A white display figure has an arched opening in its front shell, and this part forms the floor of the recess seen through it.

Heights are measured down from the shoulder axis. The opening is 200 mm wide and runs from 104 to 391 mm. The shell is ABS, 3 mm thick, and its level sections are half ovals. Their outer half width and their depth ahead of the side seam are 213 and 237 mm at 130 mm down, 169 and 186 mm at 265, 142 and 145 mm at 345, and 117 and 108 mm at 415.

Fittings fill the first 34 mm ahead of each seam. The torso's floor has a lip that reaches up to 405 mm. Behind the middle of the part, a fixing block from 380 to 398 mm is bonded to it.

A palm may press with 100 N. Paint must match the shell. Two a year.

The recess should look like an even step, so the panel follows the shell's inside face, 0.3 mm behind it for the glue. Its face then lies 3.3 mm below the shell's outer face.

That is a doubly curved sheet. I vacuum-form it from 4 mm ABS, which thins to about the model's 3 mm as it stretches, takes the same glue and paint as an ABS shell and needs only a cheap form.

The edges are trimmed square. The top is at 88 mm and the bottom at 403 mm, so 16 and 12 mm lap behind the opening. The bottom edge also backs the whole fixing block and stays 2 mm above the floor's lip. At the sides the panel goes out to 122 mm from the middle, some 22 mm past the opening at its widest, and it ends 70 mm ahead of the seam, clear of the fittings. This wide bonded border carries a palm's push into the shell.

The model, in CadQuery:

```python
"""Belly panel. The floor of the belly's recess, bonded behind the front shell"""

import math
import cadquery as cq

FRONT, REAR = -1, 1
WALL = 3  # of the body's shells
WIDE_BOND = 0.3
TORSO_ROWS = (
    (-460, 100, 83, 82),
    (-415, 117, 108, 98),
    (-345, 142, 145, 118),
    (-265, 169, 186, 136),
    (-130, 213, 237, 156),
    (-65, 231, 249, 162),
    (0, 252, 230, 162),
    (45, 275, 180, 152),
    (85, 302, 100, 124),
    (123, 334, 0, 0),
)
SEAM_X, SEAM_GAP = 22, 1
SEAM_DRAFT = 12  # each half's oval is centred this far beyond the seam, which gives it draft
BELLY_PANEL = (-48, 122, -403, -88)  # back edge, half width, bottom, top


def sin(degrees):
    return math.sin(math.radians(degrees))


def cos(degrees):
    return math.cos(math.radians(degrees))


def steps(first, last, count):
    return [first + (last - first) * k / (count - 1) for k in range(count)]


def crossing(f, low, high):
    """Where f passes from negative, at low, to positive, at high."""
    for _ in range(24):
        middle = (low + high) / 2
        low, high = (middle, high) if f(middle) < 0 else (low, middle)
    return low


def faired(xs, ys):
    """The natural spline through a column of a table of rows."""
    gaps = [b - a for a, b in zip(xs, xs[1:])]
    rates = [(b - a) / h for a, b, h in zip(ys, ys[1:], gaps)]
    bends = [0.0] * len(xs)
    for _ in range(40):
        for k in range(1, len(xs) - 1):
            bends[k] = (6 * (rates[k] - rates[k - 1]) - gaps[k - 1] * bends[k - 1] - gaps[k] * bends[k + 1]) / (2 * (gaps[k - 1] + gaps[k]))

    def value(x):
        k = min(max(sum(a <= x for a in xs) - 1, 0), len(gaps) - 1)
        t = (x - xs[k]) / gaps[k]
        sag = ((1 - t) ** 3 - (1 - t)) * bends[k] + (t**3 - t) * bends[k + 1]
        return ys[k] + t * (ys[k + 1] - ys[k]) + sag * gaps[k] ** 2 / 6

    return value


def columns(rows):
    """Each further column of a table as a smooth function of the first."""
    keys, *values = zip(*sorted(rows))
    return [faired(keys, column) for column in values]


def section(*runs):
    """A loft's section: each run of points is a smooth curve; straight lines join the runs."""
    edges = []
    for run, following in zip(runs, runs[1:] + runs[:1]):
        edges.append(cq.Edge.makeSpline(run, parameters=list(range(len(run)))))
        edges.append(cq.Edge.makeLine(run[-1], following[0]))
    return cq.Wire.assembleEdges(edges)


half_width = columns(TORSO_ROWS)[0]
depth_squared = dict(zip((FRONT, REAR), columns([(z, f * (f + 2 * SEAM_DRAFT), b * (b + 2 * SEAM_DRAFT)) for z, _, f, b in TORSO_ROWS])))


def above_skin(x, y, z, half=None):
    """How far a point lies outside the torso's skin, whose level sections are two half ovals."""
    half = half or (FRONT if x < SEAM_X else REAR)
    d, wide, deep = half * (x - SEAM_X), half_width(z), depth_squared[half](z)
    value = lambda h: d * (d + 2 * SEAM_DRAFT) - depth_squared[half](h) * (1 - (y / half_width(h)) ** 2)
    return value(z) / math.hypot(2 * (d + SEAM_DRAFT), 2 * deep * y / wide**2, value(z + 0.5) - value(z - 0.5))


def on_skin(origin, way, offset=0, half=None):
    """Where a ray from inside meets the skin, or a layer that lies offset outside it."""
    (x, y, z), (u, v, w) = origin, cq.Vector(way).normalized().toTuple()
    out = lambda t: above_skin(x + u * t, y + v * t, z + w * t, half) - offset
    far = next(t for t in range(10, 500, 10) if out(t) > 0)
    t = crossing(out, far - 10, far)
    return cq.Vector(x + u * t, y + v * t, z + w * t)


def skin_arc(half, z, offset, start=0):
    """Half of a level section, from seam to seam; start moves its ends away from the seam."""
    deep, wide = math.sqrt(depth_squared[half](z)), half_width(z)
    return [on_skin((SEAM_X + half * start, 0, z), (half * deep * sin(t), wide * cos(t), 0), offset, half) for t in steps(0, 180, 17)]


def skin_levels(low, high):
    """Heights for a loft's sections, closer together where the shoulders round off."""
    top = TORSO_ROWS[-1][0]
    return [top - t * t for t in steps(math.sqrt(top - low), math.sqrt(top - high), max(round((high - low) / 24), 5))]


def skin_layer(half, outer, inner, low, high):
    """Sections of a shell between two offsets."""
    return [section(skin_arc(half, z, outer, SEAM_GAP / 2), skin_arc(half, z, inner, SEAM_GAP / 2)[::-1]) for z in skin_levels(low, high)]


BELLY_OUTER, BELLY_INNER = -WALL - WIDE_BOND, -2 * WALL - WIDE_BOND

back, half, low, high = BELLY_PANEL
layer = cq.Solid.makeLoft(skin_layer(FRONT, BELLY_OUTER, BELLY_INNER, low, high))
panel = cq.Workplane(obj=layer).intersect(
    cq.Workplane("XY").box(400, 2 * half, 1000).translate((back - 200, 0, 0))
)

result = panel
```
